Design the outer body of a sports car's front strut, 800 a year. A damper tube slides in its top, and the steering knuckle clamps its foot. Heights are from the lower end.

- Knuckle: 50 mm clamp bore, from 0 to 80.
- A ring nut rests on the knuckle, and a spring perch 16 mm tall works with its underside between 207 and 237. Both are threaded M52 x 1.5.
- Damper tube: 40 mm outside. Its end hangs at 150 at full droop and comes down 114 mm, with a 38 mm plate on it. The cap above it then stands at 317.
- Bought guides: two bushes 40 x 44 x 30 and a wiper 40 x 47 x 5.
- A plug M45 x 1.5, 22 mm tall, closes the foot.
- Loads: 9,000 N down on the perch; 1,800 N sideways on the tube at 493.
- Rain and grit.

The side load settles this part. The lower bush starts at 153, just inside the hanging tube's end, and the upper one sits under the wiper at the top. With the housing 297 mm long their centres are 109 mm apart, so the upper bush carries 1,800 × 325 / 109 = 5.4 kN, or 4.5 MPa. The cap still clears the top by 20 mm at full travel.

Both bushes share one 44 mm bore, cut from the top in one setting so that they line up. Below it the bore is 42 mm, which leaves 1 mm round the tube. At the 153 shoulder the wall under the thread is 3.1 mm and bends at about 119 MPa, and the foot sees about 121 at the clamp's edge, so I use 42CrMo4 tube, turned and bored. Blackening alone would let it rust in the rain, so the outside is plated with 8 µm of zinc-nickel and passivated black. The bore is plugged in the bath, which keeps the bush seats to size.

The foot is 49.95 mm for the clamp. The thread runs from 80 to 296, with its crest at 51.95 mm so the nuts run freely. The plug's thread ends in a 3 mm relief.

The model, in CadQuery:

```python
"""Housing."""

from math import radians, tan
import cadquery as cq

EDGE = 0.5  # chamfer on turned edges
PLAY = 0.05  # running and slip fits, off the shaft
HOUSING_L, THREAD_D, THREAD_P, THREAD_TURNS, THREAD_DEPTH, THREAD_ROOT = 297, 52, 1.5, 144, 0.85, 0.4  # M52 x 1.5
CREST_D = THREAD_D - PLAY  # cut under size, so that it is 6g when plated and runs 0.1 free in the anodised nuts
FOOT_D, FOOT_L = 50 - PLAY, 80  # fits the steering knuckle's 50 mm clamp bore, which is open below
HOUSING_BORE = 42
BUSH_D = 44
BUSH_Z = 153
WIPER_D = 47
WIPER_H = 5
BASE_D = 45
BASE_H = 22
BASE_RELIEF_D, BASE_RELIEF_W = 45.4, 3


def boss(d, z0, z1):
    return cq.Workplane("XY", origin=(0, 0, z0)).circle(d / 2).extrude(z1 - z0)


def up(z):
    return cq.Location((0, 0, z))


def make_housing_blank():
    housing = (
        boss(FOOT_D, 0, HOUSING_L)
        .union(boss(CREST_D, FOOT_L, FOOT_L + THREAD_TURNS * THREAD_P))
        .cut(boss(HOUSING_BORE, 0, HOUSING_L))
        .cut(boss(BASE_D, 0, BASE_H))
        .cut(boss(BASE_RELIEF_D, BASE_H - BASE_RELIEF_W, BASE_H))
        .cut(boss(BUSH_D, BUSH_Z, HOUSING_L))
        .cut(boss(WIPER_D, HOUSING_L - WIPER_H, HOUSING_L))
    )
    housing = housing.faces("<Z or >Z").edges().chamfer(EDGE)
    return (
        housing.edges("%CIRCLE")
        .filter(lambda e: abs(e.Center().z - (HOUSING_L - WIPER_H)) < 1e-3 and abs(2 * e.radius() - BUSH_D) < 1e-3)
        .chamfer(EDGE)
    )


height = THREAD_DEPTH + 0.1
root_r = CREST_D / 2 - THREAD_DEPTH
half_root = THREAD_ROOT / 2
half_mouth = half_root + tan(radians(30)) * height
helix = cq.Workplane(obj=cq.Wire.makeHelix(THREAD_P, THREAD_P, CREST_D / 2))
vee = (
    cq.Workplane("XZ")
    .polyline([(root_r, -half_root), (root_r + height, -half_mouth), (root_r + height, half_mouth), (root_r, half_root)])
    .close()
    .sweep(helix, isFrenet=True)
)
vees = cq.Workplane().newObject([vee.val().moved(up(k * THREAD_P)) for k in (-1, 0, 1)])
turn = cq.Workplane().circle(CREST_D / 2).circle(FOOT_D / 2).extrude(THREAD_P).cut(vees)

first, last = turn.faces("<Z").val(), turn.faces(">Z").val()
flanks = turn.faces("not(<Z or >Z)").filter(lambda f: f.BoundingBox().xmax > (FOOT_D / 2 + root_r) / 2).vals()
band = [f.moved(up(FOOT_L + k * THREAD_P)) for k in range(THREAD_TURNS) for f in flanks]
band += [first.moved(up(FOOT_L)), last.moved(up(FOOT_L + (THREAD_TURNS - 1) * THREAD_P))]
rest = make_housing_blank().faces().filter(lambda f: f.BoundingBox().xmax < CREST_D / 2 - EDGE).vals()

result = cq.Workplane(obj=cq.Solid.makeSolid(cq.Shell.makeShell(rest + band)))
```
